- Carries air, steam and condensate from a steriliser's vessel down to its exhaust valve.
- Everything lies in one upright plane through the vessel's axis. Radii are from that axis, heights from the floor.
- Upper fitting: faces down, radius 234 mm. The pipe's end stops at height 311 mm, and the nut reaches down to 295.
- Lower fitting: faces up, radius 280 mm. The pipe's end stops at 200 mm, and the nut reaches up to 216.
- Both are stainless compression fittings for 12 mm tube, and need straight tube through the whole nut.
- Room: the vessel's skin is at radius 202 mm, the cabinet's wall at 340.
- Pressure: 2.3 bar in work, 3.9 bar in the test, at up to 134 °C.
- Condensate must not stand in it. No copper alloy.
- 600 a year.

Between its ends the pipe drops 111 mm and moves 46 mm outward. I use two 45° bends of 25 mm radius, about twice the tube's diameter.

Other angles fit worse. Two right-angle bends of this radius would move it 50 mm outward, which is too far, and a level stretch could hold water. With 30° bends the slope takes up so much height that only 9 mm of straight tube is left at each end, and the nuts cover 16 mm. At 45° there are 22 mm, so each bend starts 6 mm clear of its nut. The pipe falls all the way, and condensate runs down to the valve.

The tube is 304, 12 mm outside as the fittings ask, with a 1 mm wall. Pressure hardly loads it: 0.39 × 5 / 1 = 2 MPa in the test. The bore is 10 mm. Cutting and bending one piece of tube also saves the joints that elbows would add.

The model, in build123d:

```python
"""Exhaust pipe."""

from math import cos, radians, sin
from build123d import *

BORE_R = 200
BOSS_L = 14
EXHAUST_BOSS = (43, 325)
PIPE_D = 12
PIPE_BEND = 25
PIPE_WALL = 1
SOCKET = 14
EXHAUST_R = 280
EXHAUST_Z = 186
TEE_BRANCH = 20
CUT = Mode.SUBTRACT


def polar(r, turn, z=0):
    return Vector(r * cos(radians(turn)), r * sin(radians(turn)), z)


def bent_path(points, radius):
    with BuildLine() as path:
        FilletPolyline(*points, radius=radius)
    return path.wire()


BOSS_R = BORE_R + BOSS_L


def exhaust_path():
    """Down from the tee, and outward at 45 degrees to the valve."""
    (turn, z), tee_r = EXHAUST_BOSS, BOSS_R + TEE_BRANCH
    top, low = polar(tee_r, turn, z - SOCKET), polar(EXHAUST_R, turn, EXHAUST_Z + SOCKET)
    straight = Vector(0, 0, (top.Z - low.Z - EXHAUST_R + tee_r) / 2)
    return bent_path([top, top - straight, low + straight, low], PIPE_BEND)


path = exhaust_path()
d = PIPE_D
wall = PIPE_WALL

with BuildPart() as part:
    with BuildSketch(Plane(path @ 0, z_dir=path % 0)):
        Circle(d / 2)
        if wall:
            Circle(d / 2 - wall, mode=CUT)
    sweep(path=path)

result = part.part
```
